Four bundles of cable leave a grinder's base through a sheet steel trunk on their way to the electrical cabinet, and this support holds each in its own lane just behind the base. The trunk is 196 mm wide inside; the bundles come through a grommet with a clear opening 110 mm wide, whose lower lip lies 23 mm above the trunk's floor, and are to be tied down about 90 mm behind it. Seen from the machine's front, the lanes lie 42 and 19 mm to the right of the trunk's centreline and 11 and 40 mm to its left, for bundles of about 18, 19, 31 and 14 mm diameter; the cables do not move here, ties are fitted by hand from above with the lid off, and 20 supports are needed a year.

The bundles should run straight on from the grommet without lying on its lip. The support is therefore a step: a foot that runs 20 mm along the trunk's floor, an upright, and a shelf whose top lies 30 mm above the floor, 7 mm higher than the lip.

Under the shelf 28 mm stay free, and its far edge is open, so fingers can lead a tie round from below. A flat strip on the floor would leave no way under it.

Each lane has two slots, 10 x 4 mm, set 7 mm to each side of its middle. The tie goes down through one, round the 10 mm bar between them, and up through the other, and this keeps the bundle from wandering sideways. The shelf is 120 mm wide and carries all four lanes.

It is laser cut from 2 mm DC01 with its slots and bent twice. That suits 20 a year, and the plain foot can be welded to the trunk before both are powder coated.

The model, in build123d:

```python
"""Trunk bridge.

The origin lies on the trunk's floor and centreline, at the middle of the tie slots, about 90 mm behind the grommet.
x runs from the base toward the cabinet, y to the left as seen from the machine's front, and z up.
"""

import math
from build123d import *

SHEET = 2
TIE_SLOT = (10, 6)
X, Y, Z, ORIGIN = Vector(1, 0, 0), Vector(0, 1, 0), Vector(0, 0, 1), (0, 0, 0)
CUT = Mode.SUBTRACT


def both(half, middle=0):
    return middle - half, middle + half


def outline(corners):
    """A sketch through corners (u, v) or (u, v, radius)."""
    points, turns = [Vector(c[0], c[1]) for c in corners], []
    for k, (corner, p) in enumerate(zip(corners, points)):
        r = corner[2] if len(corner) > 2 else 0
        a, b = (points[k - 1] - p).normalized(), (points[(k + 1) % len(points)] - p).normalized()
        half = math.radians(a.get_angle(b)) / 2
        turns.append((p + a * r / math.tan(half), p + (a + b).normalized() * (r / math.sin(half) - r), p + b * r / math.tan(half)) if r else (p,))
    with BuildSketch(mode=Mode.PRIVATE) as sketch:
        with BuildLine():
            for before, turn in zip(turns[-1:] + turns, turns):
                if (turn[0] - before[-1]).length > 1e-6:
                    Line(before[-1], turn[0])
                if len(turn) > 1:
                    ThreePointArc(*turn)
        make_face()
    return sketch.sketch.face()


def oblong(u, v, r=0):
    return [(u[0], v[0], r), (u[1], v[0], r), (u[1], v[1], r), (u[0], v[1], r)]


def prism(axis, corners, span, mode=Mode.ADD, at=Location(), crown=0):
    """An outline extruded along X (y, z), Y (x, z) or Z (x, y); crown rounds the edges of its far end."""
    plane, way = {"X": (Plane.YZ, X), "Y": (Plane.XZ, Y), "Z": (Plane.XY, Z)}[axis]
    solid = Solid.extrude(Pos(way * span[0]) * plane.location * outline(corners), way * (span[1] - span[0]))
    if crown:
        solid = solid.fillet(crown, solid.faces().sort_by(Axis(ORIGIN, way * (span[1] - span[0])))[-1].edges())
    add(at * solid, mode=mode)


def beside(path, offset):
    """The corners of a line that runs at an offset to the left of a path."""
    points = [Vector(p) for p in path]
    normals = [Z.cross(b - a).normalized() for a, b in zip(points, points[1:])]
    return [tuple(p + (m + n) * (offset / (1 + m.dot(n))))[:2] for p, m, n in zip(points, normals[:1] + normals, normals + normals[-1:])]


def folded(path, t=SHEET):
    """The section of a sheet that lies to the left of a path, bent at an inner radius of one thickness."""
    points = [Vector(p) for p in path]
    left = [(b - a).cross(c - b).Z > 0 for a, b, c in zip(points, points[1:], points[2:])]
    near, far = ([0, *(2 * t if turn == outer else t for turn in left), 0] for outer in (True, False))
    return [(*p, r) for p, r in zip(path, near)] + [(*p, r) for p, r in zip(beside(path, t), far)][::-1]


MOUTH_HALF = (60, 30)
TRUNK_BRIDGE_H = 28
TRUNK_LANES = {"Work head": -42, "Cradle": -19, "Column": 11, "Panel": 40}


def tie_slots(rows, span, width=TIE_SLOT[1]):
    """Slots across y; a cable tie goes round the bar between two of them."""
    for y in rows:
        prism("Z", oblong(both(TIE_SLOT[0] / 2), both(width / 2, y), 1.5), span, CUT)


def tie_step(high, half):
    """A sheet with a foot to be welded down, and a raised flange for the cables."""
    prism("Y", folded([(-40, 0), (-20, 0), (-20, high), (12, high)]), both(half))


with BuildPart() as bridge:
    tie_step(TRUNK_BRIDGE_H, MOUTH_HALF[0])
    tie_slots([y for lane in TRUNK_LANES.values() for y in both(7, lane)], (TRUNK_BRIDGE_H, TRUNK_BRIDGE_H + SHEET), 4)

result = bridge.part
```
